- Closes the rear of a servo motor and holds its rear bearing. Datum: the housing's rear face on the shaft axis, mm, back positive, y up.
- Housing: 80 square with cut-back corners, bore 74 JS7; O-ring 71 × 1.5. The winding's board ends at −5.8, its pegs at −5.4.
- Four M4 screws from the front at (−21.5, 36) and every 90°, reaching 8.5.
- Bearing 6202 (35 × 11), front face at 2.2; only its outer ring may be touched.
- A plate on the bearing's rear face is held by three M3 studs at radius 21 (30°, 150°, 270°), ending at 8.2.
- End cap: joint face at 10, 74 mm spigot 5 long, M2.5 screws at (21.5, 35.5) and every 90°.
- Three 1.8 mm wires pass at y = 30, x −7 to 4.4; M3 earth screw at (−29, 0), with a serrated washer under its tag that bites through paint.
- Bearing load: 146 N radial, 238 N rearward.
- About 108 °C; joints hold IP65. 50,000 a year.

Two registers, a bearing seat and a wall must share one axis in about 18 mm of length. I die cast the form in A380, paint it, then turn it from both sides, so seats are true and joint faces are bare metal that carries the earth.

The front spigot is 5 mm long, which stops 0.8 mm short of the winding's board. Its groove leaves 1.15 mm for the 1.5 mm cord, a squeeze of 0.35. The rear register is 5.3 mm deep, so the cap seats on its face and not on its spigot.

The bearing hub is 48 mm across. That leaves 1.5 mm of metal outside the M3 threads, which stand 2 mm from the seat. It ends 0.2 mm below the bearing's rear face, so the plate presses on the outer ring. A 30 mm opening in the front shoulder clears the inner ring.

The wall is 3.5 mm thick, with a slot about 17 × 4.4 mm for the wires. The M4 threads run right through; they lie outside the O-rings, so they need no sealing.

CAD program (FreeCAD, mm):

```python
"""Rear shield. z runs back and y is up, as in the brief, but the brief's datum, the housing's rear face, lies at z = 96."""

import math
import FreeCAD as App
import Part
from FreeCAD import Vector

FRAME = 80
TIE_AT = (-21.5, 36)
HOUSING_END = 96
SHIELD_END = 106
FLAT_HALF, NOOK_R = 25.5, 8.5  # the corners are cut back for the mounting screws
BORE = 74
SPIGOT_L, SPIGOT_WALL, SPIGOT_PLAY = 5, 3, 0.03  # length, wall, and play across the bore
GLAND_D = 71.7
GLAND_W = 2
GLAND_FROM = 1.5
STOCK, LEAD_IN = 0.5, 0.5  # machining stock on die castings; chamfer at fits
REAR_BEARING, REAR_BEARING_AT = (15, 35, 11), 98.2  # 6202
REAR_HUB_R = 24
REAR_SHOULDER_D = 30
REAR_HUB_AT = 95.5
REAR_HUB_END = 109
WEB_FROM, WEB_TO = 97, 100.5  # the rear shield's wall
WIRE_SLOT, WIRE_SLOT_Y = (17, 4.4), 30.2  # way of the phase wires through that wall
EARTH_AT = (-29, 0)
CAP_SCREW_AT = (21.5, 35.5)
PILLAR_R = 21
PILLAR_ANGLES = (30, 150, 270)
PILLAR_TAP = 6.5


def turned(*section):
    """A solid of revolution about z, from its corners: (radius, z), or (radius, z, blend)."""
    points = [Vector(corner[0], 0, corner[1]) for corner in section]
    runs = []  # each corner as one point, or as start, middle and end of its blend
    for i, corner in enumerate(section):
        p = points[i]
        if len(corner) == 2:
            runs.append([p])
            continue
        blend = corner[2]
        back = (points[i - 1] - p).normalize()
        ahead = (points[(i + 1) % len(points)] - p).normalize()
        half = back.getAngle(ahead) / 2
        inward = (back + ahead).normalize()
        reach = blend / math.tan(half)
        runs.append([p + back * reach, p + inward * (blend / math.sin(half) - blend), p + ahead * reach])
    edges = []
    for i, run in enumerate(runs):
        edges.append(Part.LineSegment(runs[i - 1][-1], run[0]).toShape())
        if len(run) == 3:
            edges.append(Part.Arc(*run).toShape())
    return Part.Face(Part.Wire(edges)).revolve(Vector(0, 0, 0), Vector(0, 0, 1), 360)


def polar(radius, angle):
    return radius * math.cos(math.radians(angle)), radius * math.sin(math.radians(angle))


def pinwheel(point):
    x, y = point
    return [(x, y), (-y, x), (-x, -y), (y, -x)]


def lean(depth, draft):
    """How far a drafted wall moves in over its depth."""
    return depth * math.tan(math.radians(draft))


def body_outline(z, inset=0):
    """The square of housing and rear shield, with its corners cut back."""
    blend = 1.5
    side, flat = FRAME / 2 - inset, FLAT_HALF - inset
    far, near, nook = FRAME / 2 - blend, FLAT_HALF - blend, FLAT_HALF + NOOK_R
    out = (blend - inset) * math.sqrt(0.5)
    mid = nook - (NOOK_R + inset) * math.sqrt(0.5)
    corner = [(side, near), (far + out, near + out), (far, flat),
              (nook, flat), (mid, mid), (flat, nook),
              (flat, far), (near + out, far + out), (near, side)]
    corners = [[Vector(x, y, z) for x, y in points] for points in zip(*[pinwheel(p) for p in corner])]
    edges = []
    for i, p in enumerate(corners):
        edges += [Part.LineSegment(corners[i - 1][8], p[0]).toShape(),
                  Part.Arc(p[0], p[1], p[2]).toShape(),
                  Part.LineSegment(p[2], p[3]).toShape(),
                  Part.Arc(p[3], p[4], p[5]).toShape(),
                  Part.LineSegment(p[5], p[6]).toShape(),
                  Part.Arc(p[6], p[7], p[8]).toShape()]
    return Part.Wire(edges)


def slot_outline(z, inset=0):
    """The wire slot as cast."""
    x, y = (WIRE_SLOT[0] - WIRE_SLOT[1]) / 2, WIRE_SLOT_Y
    r = (WIRE_SLOT[1] + 0.5) / 2 - inset
    return Part.Wire([
        Part.LineSegment(Vector(-x, y - r, z), Vector(x, y - r, z)).toShape(),
        Part.Arc(Vector(x, y - r, z), Vector(x + r, y, z), Vector(x, y + r, z)).toShape(),
        Part.LineSegment(Vector(x, y + r, z), Vector(-x, y + r, z)).toShape(),
        Part.Arc(Vector(-x, y + r, z), Vector(-x - r, y, z), Vector(-x, y - r, z)).toShape(),
    ])


def spigot_cut(face, way):
    """What the lathe takes off round a spigot that stands on the face at z = face and points along way."""
    r, floor = (BORE - SPIGOT_PLAY) / 2, GLAND_D / 2
    section = [(FRAME, 0), (r, 0), (r, GLAND_FROM), (floor, GLAND_FROM), (floor, GLAND_FROM + GLAND_W), (r, GLAND_FROM + GLAND_W),
               (r, SPIGOT_L - LEAD_IN), (r - LEAD_IN, SPIGOT_L), (r - LEAD_IN, SPIGOT_L + 1), (FRAME, SPIGOT_L + 1)]
    return turned(*[(radius, face + way * z) for radius, z in section])


SPIGOT_IN, SPIGOT_CAST = BORE / 2 - SPIGOT_WALL, BORE / 2 + STOCK
SHIELD_PARTING = HOUSING_END - STOCK
PILLAR_POINTS = [polar(PILLAR_R, a) for a in PILLAR_ANGLES]


def shield_pins():
    """Core pins from the front: leads for the tie screws' threads, and hollows ahead of the cap screws' threads."""
    pins = [(p, 3.1, 7) for p in pinwheel(TIE_AT)] + [(p, 4, 4) for p in pinwheel(CAP_SCREW_AT)]
    return [Part.makeCone(d / 2, d / 2 - lean(depth, 2), depth, Vector(*p, SHIELD_PARTING)) for p, d, depth in pins]


def shield_casting():
    seat, recess, nose, end = REAR_BEARING[1] / 2 - STOCK, BORE / 2 - STOCK, HOUSING_END - SPIGOT_L, SHIELD_END + STOCK
    casting = Part.makeLoft([body_outline(SHIELD_PARTING), body_outline(end, lean(end - SHIELD_PARTING, 1))], True, True)
    casting = casting.cut(Part.makeCylinder(SPIGOT_CAST - 0.3, 40, Vector(0, 0, HOUSING_END - 20)))
    casting = casting.fuse(turned(
        (REAR_SHOULDER_D / 2, REAR_HUB_AT), (seat + 4, REAR_HUB_AT), (seat + 6, WEB_FROM, 1.5), (SPIGOT_IN - 0.4, WEB_FROM, 1.5), (SPIGOT_IN, nose),
        (SPIGOT_CAST, nose), (SPIGOT_CAST + 0.2, SHIELD_PARTING), (SPIGOT_CAST + 0.2, end), (recess + 0.1, end), (recess - 0.2, WEB_TO),
        (REAR_HUB_R + 0.35, WEB_TO, 1.5), (REAR_HUB_R, REAR_HUB_END + STOCK), (seat + 0.2, REAR_HUB_END + STOCK),
        (seat - 0.2, REAR_BEARING_AT + STOCK, 0.8), (REAR_SHOULDER_D / 2 + 0.2, REAR_BEARING_AT + STOCK))).removeSplitter()
    casting = casting.cut(shield_pins())
    top, bottom = WEB_TO + 1, WEB_FROM - 0.5
    casting = casting.cut(Part.makeLoft([slot_outline(bottom, lean(top - bottom, 3)), slot_outline(top)], True, True))
    boss = Part.makeCone(3, 3.2, 2.5, Vector(*EARTH_AT, WEB_FROM - 2))  # boss of the earth screw
    return casting.fuse(boss).removeSplitter()


seat, r = REAR_BEARING[1] / 2, BORE / 2
shield = shield_casting()
shield = shield.cut(spigot_cut(HOUSING_END, -1))
for inner, z in ((SPIGOT_IN, SHIELD_END), (0, REAR_HUB_END)):
    shield = shield.cut(turned((inner, z), (FRAME, z), (FRAME, z + 1), (inner, z + 1)))
shield = shield.cut(turned((0, REAR_BEARING_AT), (seat, REAR_BEARING_AT), (seat, REAR_HUB_END - LEAD_IN), (seat + LEAD_IN, REAR_HUB_END), (0, REAR_HUB_END)))
shield = shield.cut(turned((r - 2, WEB_TO + 0.2), (r, WEB_TO + 0.2), (r, SHIELD_END - LEAD_IN), (r + LEAD_IN, SHIELD_END), (r - 2, SHIELD_END)))
holes = [Part.makeCylinder(2, 30, Vector(*p, HOUSING_END - 15)) for p in pinwheel(TIE_AT)]  # M4
holes += [Part.makeCylinder(1.25, 30, Vector(*p, HOUSING_END - 15)) for p in pinwheel(CAP_SCREW_AT)]  # M2.5
holes.append(Part.makeCylinder(1.5, 30, Vector(*EARTH_AT, HOUSING_END - 15)))  # M3
holes += [Part.makeCylinder(1.5, PILLAR_TAP, Vector(*p, REAR_HUB_END - PILLAR_TAP)) for p in PILLAR_POINTS]  # M3
shield = shield.cut(holes)

result = shield.removeSplitter()
Part.show(result)
```
